A shelf carries a moving gantry along a machine wall. It is 19 mm thick and stands out 143 mm from an upright plate. Six of these parts, 105 mm apart, keep the corner between shelf and plate square.

- The shelf lies on top. An M5 screw comes down through it, 14 mm from the plate's face.
- The plate stands behind. An M5 screw comes forward through it, 30 mm below the shelf.
- The screws reach up to 10 mm past these faces.
- The shelf tips with 80 N m in all. As the gantry passes, one part may take twice its share.
- Inside a spray chamber: water mist, solvent on wiping cloths.

Yearly need: 360.

Twice the fair share is 2 x 80 / 6 = 27 N m at one corner. A flat triangle standing on edge is the stiffest way to brace that, and it can be laser-cut from aluminium plate, 360 a year without any tool.

The legs are 62 mm under the shelf and 58 mm down the wall. At the wall the stress is 27,000 / (9.53 x 58² / 6) = 5 MPa, so the thickness isn't set by strength. It is set by the screws: M5 threads go into the cut edges, and 9.53 mm leaves 2.3 mm of metal on each side of them.

Both threads are 11 mm deep and are drilled in a jig. The wall screw lies 28 mm above the lower corner, about which the part would tip, so it sees at most 27,000 / 28 = 1 kN. The two points are cut off blunt, 8 mm wide at the foot and 4 mm at the tip. The parts are tumbled and anodised.

The part in CadQuery (millimetres):

```python
"""Gusset."""

import cadquery as cq

DOWN = (0, 0, -1)
RIGHT = (1, 0, 0)
PITCH = {3: 0.5, 4: 0.7, 5: 0.8, 6: 1, 8: 1.25, 10: 1.5, 12: 1.75, 16: 2}
CORE = {3: 2.5, 4: 3.3, 5: 4.2, 6: 5, 8: 6.8, 10: 8.5, 12: 10.2, 16: 14}
GUSSET_W, GUSSET_H, GUSSET_T, GUSSET_TIP, GUSSET_SCREW = 62, 58, 9.53, 8, (14, 30)


def tapped(point, into, size, depth):
    """Blind threads; the tap drill runs on for three pitches."""
    plane = cq.Plane(origin=point, normal=into)
    thread = cq.Workplane(plane).circle(size / 2).extrude(depth)
    drill = cq.Workplane(plane).circle(CORE[size] / 2).extrude(depth + 3 * PITCH[size])
    return thread.union(drill)


def make_gusset():
    return (
        cq.Workplane("XZ")
        .polyline([(0, 0), (0, -GUSSET_H), (GUSSET_TIP, -GUSSET_H), (GUSSET_W, -GUSSET_TIP / 2), (GUSSET_W, 0)])
        .close()
        .extrude(GUSSET_T / 2, both=True)
        .cut(tapped((GUSSET_SCREW[0], 0, 0), DOWN, 5, 11))
        .cut(tapped((0, 0, -GUSSET_SCREW[1]), RIGHT, 5, 11))
    )


result = make_gusset()
```
